- Middle housing of a small servo motor. It holds the stator and passes its torque (0.95 N m) and heat (33 W) to the front flange.
- Datum: shaft axis and front face; distances run rearward.
- Flange in front, plate behind at 54.5 mm: both 40 mm square with 2 mm corners, on spigots 35.97 × 3.4 and 34.97 × 2.8 mm.
- Stator: 36.07 mm across, from 8.5 to 43.5 mm, entered from the front. A 2 mm radial pin at 37 mm, on top, sets its angle.
- Four M2.5 tie screws run through at (±16.7, ±11.7). A 2 mm dowel sits 3.5 mm deep in each end at (10.8, 17.1).
- A cap covers 33 to 54 mm on top, held by M2.5 screws at 43.5 mm, ±8.8 across. Under it, soldered joints at 49 to 51 mm must be reachable.
- Splashes outside; 6,000 a year; mass and cost count.

The body must grip the stator, carry heat and stay light, so it is aluminium. Its section is constant apart from the bore, which suits an extrusion: the die gives the 40 mm outline and four 3 mm tie-screw holes, and boring, milling, drilling, tapping and finishing remain.

The front bore is 36.00 mm, 0.07 mm under the stator. At 180 °C it grows by 36 × 23 × 10⁻⁶ × 160 = 0.13 mm, so the stator slides in. At 43.5 mm the bore steps down to 35 mm, a shoulder that stops it.

The wall is 2 mm at the flats and 0.9 mm between tie holes and bore. The dowel and pin holes are 1.98 mm, for a press fit.

A 15 × 4.4 mm slot on top, centred at 49.2 mm, opens onto the soldered joints. It lies behind the stator's seat, so it does not weaken the grip. The two cap-screw holes run through into the bore, so their threads need sealing.

The part in build123d (millimetres):

```python
"""Body.

The front face is z = 0 and the part runs toward -z, with y up. BODY_AT, STACK_AT, STACK_END, STATOR_KEY_AT, WAY_AT
and CAP_AT are stations from the flange's mounting face, 8.5 in front of the body; less BODY_AT, they give z here.
"""

from build123d import *

FRAME, FRAME_R = 40, 2
FLANGE_T = 8.5
BODY_L = 54.5
BODY_AT = -FLANGE_T
SEAM = 0.2
LEAD = 0.3
TIE_AT = (16.7, 11.7)
TIE_HOLE = 3
TIES = [(i * TIE_AT[0], j * TIE_AT[1]) for i, j in ((1, 1), (-1, 1), (-1, -1), (1, -1))]
DOWEL_AT = (10.8, 17.1)
DOWEL_D = 2
DOWEL_PRESS = DOWEL_D - 0.02
DOWEL_HOLE = 4
STATOR_D = 36
SHEET, SHEETS = 0.5, 70
STACK = SHEET * SHEETS
STACK_AT = -17
STACK_END = STACK_AT - STACK
STATOR_KEY_AT = -45.5
STATOR_KEY_HOLE = DOWEL_PRESS
REAR_BORE = 35
WAY_AT, WAY_L, WAY_W = -57.7, 15, 4.4  # window under the cap: the phases are probed and their joints inspected through it
CAP_AT = -52
CAP_M = 2.5
CAP_SCREW_Y = 8.8


def turned(outline):
    """The half section, as (diameter, z) points, of a shape that is revolved about z."""
    with BuildSketch(Plane.XZ, mode=Mode.PRIVATE) as half:
        with BuildLine():
            Polyline([(d / 2, z) for d, z in outline], close=True)
        make_face()
    return half.sketch


def dowel_hole(d, deep):
    """Outline of a reamed hole with its lead-in, from z = 0 toward -z."""
    return [(0, 0), (d + 2 * SEAM, 0), (d, -SEAM), (d, -deep), (0, -deep)]


BODY_BORE = [
    (STATOR_D + 2 * LEAD, 0), (STATOR_D, -2 * LEAD), (STATOR_D, STACK_END - BODY_AT),
    (REAR_BORE, STACK_END - BODY_AT), (REAR_BORE, 2 * LEAD - BODY_L), (REAR_BORE + 2 * LEAD, -BODY_L),
]

with BuildPart() as body:
    with BuildSketch():
        RectangleRounded(FRAME, FRAME, FRAME_R)
        with Locations(*TIES):
            Circle(TIE_HOLE / 2, mode=Mode.SUBTRACT)
    extrude(amount=-BODY_L)
    revolve(turned([(0, 0), *BODY_BORE, (0, -BODY_L)]), mode=Mode.SUBTRACT)
    with BuildSketch(Plane.XZ.offset(-FRAME / 2)):
        with Locations((0, WAY_AT - BODY_AT)):
            SlotOverall(WAY_L, WAY_W)
        with Locations(*[(s * CAP_SCREW_Y, CAP_AT - BODY_AT) for s in (1, -1)]):
            Circle(CAP_M / 2)
        with Locations((0, STATOR_KEY_AT - BODY_AT)):
            Circle(STATOR_KEY_HOLE / 2)
    extrude(amount=FRAME / 4, mode=Mode.SUBTRACT)
    hole = revolve(turned(dowel_hole(DOWEL_PRESS, DOWEL_HOLE)), mode=Mode.PRIVATE)
    with Locations(DOWEL_AT, Location((*DOWEL_AT, -BODY_L), (180, 0, 0))):
        add(hole, mode=Mode.SUBTRACT)

result = body.part
```
